- Isolates a flight controller with a gyroscope from motor vibration, about 250 Hz in hover, and spaces a second board above it.
- Datum: the seat at the foot of a plastic post; heights go up from there.
- Post: 2.5 mm across at the foot, 2.4 at the top, 7.3 mm high. The seat is 6 mm across.
- Flight controller: 1.0 mm thick, underside at 1.5 mm, hole 3.4 mm. About 4.5 g on four places.
- Upper board: underside at 6.5 mm, hole 2.7 mm, about 2 g on three of the places. A screw's flange stops it from rising.
- Must stay in the controller's holes while that board is lowered on the posts.
- 160,000 a year.

Silicone is soft and springy, and a compression mould split along the axis releases the groove.

On its own, though, the grommet does not isolate the gyroscope at 250 Hz. Even in soft silicone of about 1 MPa, the 6.1 mm² of foot under the board's edge, 1.5 mm high, gives 4 N/mm, so 4.5 g on four places resonates at 300 Hz or more; isolation at 250 Hz needs less than 177 Hz, which is 1.4 N/mm a grommet. Silicone soft enough for that would hardly grip the post, and a smaller foot would not help: the waist, squeezed between the post and the board's hole, adds about 7 N/mm in shear, and while it grips, the resonance lies near 500 Hz. So the gyroscope's signal must be cleaned instead, and two filters are asked of the author of the controller's program, to be in it before the first flight. The first, a second-order low-pass at 100 Hz, lets through a sixth of what comes at 250 Hz. Where the waist slips on its post, though, the foot alone is left, and so near their resonance the grommets magnify the frame's shake, at 300 Hz by 1 / (1 − (250/300)²) = 3.3, and half of it would still be left in the signal. The second is therefore a notch for each motor, a fifth of its frequency wide, that follows the motor's speed from 250 Hz to the 570 Hz of full throttle; fixed at 250 Hz, it would miss the resonance, which the motors pass as they speed up. Even 3% off the motor's speed a notch lets through only 0.3, which leaves 0.5 × 0.3 = 0.15 of the frame's shake in the signal in hover. The board itself still shakes.

The groove is the board's own size: 1.0 mm wide, starting 1.5 mm up, with a 3.4 mm waist. The body is 4.4 mm across, so a 0.5 mm shoulder holds the board on each side, yet the rubber still folds through the hole. Rounded end edges help it in.

The bore is 2.2 mm on a post of 2.4 to 2.5, so the grommet grips without glue. That leaves 0.6 mm of rubber at the waist as moulded, squeezed to 0.45 mm between the post and the board's hole.

It is moulded 6.9 mm tall for a 6.5 mm space. The 0.4 mm squeeze keeps the upper board from rattling under its screws.

The model, in build123d:

```python
"""Grommet. From its seat; the waist carries the flight controller."""

from build123d import *

ON_BASE = (Align.CENTER, Align.CENTER, Align.MIN)
SEAT_Z = 16.8
FC_T = 1
FC_Z = 18.3
GROMMET_D, GROMMET_WAIST, VTX_Z = 4.4, 3.4, 23.3
GROMMET_BORE, GROMMET_SQUEEZE = 2.2, 0.4  # as moulded: tight on its post, and taller than its room

height = VTX_Z - SEAT_Z + GROMMET_SQUEEZE
with BuildPart() as grommet:
    Cylinder(GROMMET_D / 2, height, align=ON_BASE)
    fillet(grommet.edges().filter_by(GeomType.CIRCLE), 0.3)
    with BuildSketch(Plane.XY.offset(FC_Z - SEAT_Z)):
        Circle(GROMMET_D)
        Circle(GROMMET_WAIST / 2, mode=Mode.SUBTRACT)
    extrude(amount=FC_T, mode=Mode.SUBTRACT)
    Cylinder(GROMMET_BORE / 2, height, align=ON_BASE, mode=Mode.SUBTRACT)

result = grommet.part
```
